This cover closes a two-motor grinding head against dust and slurry. Datum: head centre, x aft, y sideways, z from the floor.

It lies on a steel deck, top at z 343, formed by two half rounds of radius 358 about y ±366. Through the top come motor flanges, 350 across, at y ±366; 60 mm suction pipes at (235, ±95), leaning 55° aft; nozzles at (−310, ±60); grease nipples at (0, 0) and (−245, ±366); sensors at (0, ±86), each with a screw 20 mm aft; and arm lugs with their pins and pin collars, x −47 to 85, |y| 553 to 634. Bolts: M10 at x −280 and −210, y ±500; M8 at (340, ±300).

A steel ring of inside radius 427 slides up and down outside it, on M6 guides at z 148, y ±300, front and rear. Buffers press on the top at (263, ±380), 2 kN each. It may warm by 40 K. Sixty a year.

At 60 a year a one-sided forming tool is affordable and a pair of press dies is not. The cover is therefore vacuum-formed ABS, nominally 4 mm thick, and cannot rust in slurry.

The top lies flat on the deck, so the buffers' 2 kN passes straight through it into steel: over a 40 mm buffer that is 1.6 MPa.

The wall has a radius of 419 mm at the guides, which leaves 8 mm to the ring. Over its half-length of 785 mm the cover grows about 2.5 mm when 40 K warmer, and the rest allows for forming error and for the guides' play. A draft of 1.2° releases it from the tool, and a 49 mm chamfer with rounded edges keeps the sheet from thinning at the corner. The wall ends at z 130, 18 mm below the middle of the guide slots.

Openings are routed after forming. Those for the motors are 356 mm, 3 mm clear all round, and those for the pipes are lengthened aft to suit their lean.

The screw holes allow for the growth too. At 40 K the cover moves 1.8 mm at the M10 bolts, 573 mm from its centre, 1.5 mm at the M8 bolts and 1.0 mm in y at the guides. Plain clearance holes would give it only 0.5, 0.5 and 0.3 mm of play, and the warm sheet would bind and bow between its screws. The M10 holes are therefore 20 mm, the M8 holes 16 mm, and the guides have slots 8.5 mm high and 11 mm long in y. Steel sleeves of 14, 12 and 8 mm outside diameter, half a millimetre longer than the sheet is thick, go round the screws so that the sheet can slide. The play is then 3, 2 and 1.5 mm, which leaves at least 0.5 mm for errors of position.

The lamp bridge's feet on the M10 bolts, 24 mm washers under the M8 heads and the 12 mm ends of the guides hold the sheet over these openings. The screws are set with threadlocker and tightened to only 20, 10 and 3 Nm, which keeps the sleeves at 150 MPa or less; full torque would crush them and clamp the sheet.

CAD program (FreeCAD, mm):

```python
"""Head cover."""

import math
import FreeCAD as App
import Part
from FreeCAD import Vector

HEAD_X, HEAD_Y = -675, 366
GREASE_R = 245
INDEX_R = 280
HEAD_DECK_Z = 323
HEAD_DECK_T = 20
HEAD_DECK_TOP = HEAD_DECK_Z + HEAD_DECK_T
COVER_T, COVER_R, COVER_DRAFT, COVER_CHAMFER, COVER_RIM_Z = 4, 419, 1.2, 49, 130  # the radius holds at the skirt's bolts
COVER_TOP = HEAD_DECK_TOP + COVER_T
SKIRT_BOLT_Z = 148
SKIRT_BOLTS_Y = (-300, 300)
BRIDGE_BOLTS = [(x, s * 500) for x in (-955, -885) for s in (-1, 1)]
SPIGOTS, NOZZLES = [(-440, s * 95) for s in (-1, 1)], [(-985, s * 60) for s in (-1, 1)]
PIN_X = -660
LUG_T = 15
ARM_T = 20
ARM_OUT = 612
LUG_OUT = ARM_OUT + 2 + LUG_T
LUG_IN = ARM_OUT - ARM_T - 2
COLLAR_L = 20
SIDES = (-1, 1)
X, Y, Z = Vector(1, 0, 0), Vector(0, 1, 0), Vector(0, 0, 1)


def outline(*corners):
    """A polygon face in XY. A third number rounds that corner."""
    points = [Vector(corner[0], corner[1], 0) for corner in corners]
    starts, ends, arcs = [], [], []
    for k, corner in enumerate(corners):
        here = points[k]
        if len(corner) > 2 and corner[2] > 0:
            r = corner[2]
            back = (points[k - 1] - here).normalize()
            ahead = (points[(k + 1) % len(points)] - here).normalize()
            half_angle = back.getAngle(ahead) / 2
            start = here + back * (r / math.tan(half_angle))
            end = here + ahead * (r / math.tan(half_angle))
            middle = here + (back + ahead).normalize() * (r / math.sin(half_angle) - r)
            arcs.append(Part.Arc(start, middle, end).toShape())
        else:
            start = end = here
            arcs.append(None)
        starts.append(start)
        ends.append(end)
    edges = []
    for k, arc in enumerate(arcs):
        edges.append(Part.LineSegment(ends[k - 1], starts[k]).toShape())
        if arc:
            edges.append(arc)
    return Part.Face(Part.Wire(edges))


def discs(d, *places):
    """Round cutters through the top sheet."""
    return [Part.makeCylinder(d / 2, COVER_T, Vector(x, y, HEAD_DECK_TOP)) for x, y in places]


def span(x0, x1, y0, y1, r):
    """A rectangular cutter between limits, through the top sheet."""
    face = outline((x0, y0, r), (x1, y0, r), (x1, y1, r), (x0, y1, r))
    face.translate(Z * HEAD_DECK_TOP)
    return face.extrude(Z * COVER_T)


def slot(length, width, y, z):
    """A slot cutter along x, through the front and rear walls."""
    r, e, x = width / 2, (length - width) / 2, -500
    a, b = Vector(x, y - e, z - r), Vector(x, y + e, z - r)
    c, d = Vector(x, y + e, z + r), Vector(x, y - e, z + r)
    wire = Part.Wire([
        Part.LineSegment(a, b).toShape(),
        Part.Arc(b, Vector(x, y + e + r, z), c).toShape(),
        Part.LineSegment(c, d).toShape(),
        Part.Arc(d, Vector(x, y - e - r, z), a).toShape(),
    ])
    return Part.Face(wire).extrude(X * 1000)


def oval_body(half, *profile):
    """The (r, z) outline carried round two half rounds about y = +-half."""
    face = outline(*profile)
    face.Placement = App.Placement(Vector(0, half, 0), App.Rotation(X, 90))
    end, middle = face.revolve(Vector(0, half, 0), Z, 180), face.extrude(Y * (-2 * half))
    others = [middle, end.rotated(Vector(0, 0, 0), Z, 180), middle.rotated(Vector(0, 0, 0), Z, 180)]
    return end.fuse(others).removeSplitter()


BRIDGE_HOLE, COVER_HOLE, GUIDE_SLOT = 20, 16, (11, 8.5)  # round sleeves of 14, 12 and 8 mm, on which the sheet slides as it grows
INDEX_SENSORS, SENSOR_BOLT = [(HEAD_X, s * (HEAD_Y - INDEX_R)) for s in SIDES], 20


def on_head(*places):
    return [(x - HEAD_X, y) for x, y in places]


COVER_BOLTS, GREASE_POINTS = [(340, s * 300) for s in SIDES], [(-GREASE_R, s * HEAD_Y) for s in SIDES] + [(0, 0)]


def cover_shell():
    """The head cover as formed, before its openings are cut."""
    knee, inset = COVER_TOP - COVER_CHAMFER, COVER_T * math.tan(math.pi / 8)
    rim_r, knee_r = (COVER_R - (z - SKIRT_BOLT_Z) * math.tan(math.radians(COVER_DRAFT)) for z in (COVER_RIM_Z, knee))
    top_r = knee_r - COVER_CHAMFER
    return oval_body(HEAD_Y, (0, HEAD_DECK_TOP), (top_r - inset, HEAD_DECK_TOP, 6), (knee_r - COVER_T, knee - inset, 6), (rim_r - COVER_T, COVER_RIM_Z),
                     (rim_r, COVER_RIM_Z), (knee_r, knee, 6 + COVER_T), (top_r, COVER_TOP, 6 + COVER_T), (0, COVER_TOP))


openings = discs(356, (0, -HEAD_Y), (0, HEAD_Y))
for x, y in on_head(*SPIGOTS):
    openings.append(span(x - 60, x + 108, y - 38, y + 38, 30))
openings += discs(30, *on_head(*NOZZLES), *GREASE_POINTS)
for x, y in on_head(*INDEX_SENSORS):
    openings.append(span(x - 16, x + SENSOR_BOLT + 12, y - 16, y + 16, 8))
openings += discs(BRIDGE_HOLE, *on_head(*BRIDGE_BOLTS))
openings += discs(COVER_HOLE, *COVER_BOLTS)
for s in SIDES:
    y0, y1 = sorted((s * (LUG_IN - LUG_T - COLLAR_L - 4), s * (LUG_OUT + 10)))
    openings.append(span(PIN_X - HEAD_X - 72, PIN_X - HEAD_X + 80, y0, y1, 8))
# through the front and rear walls
openings += [slot(*GUIDE_SLOT, y, SKIRT_BOLT_Z) for y in SKIRT_BOLTS_Y]

result = cover_shell().cut(openings)
Part.show(result)
```
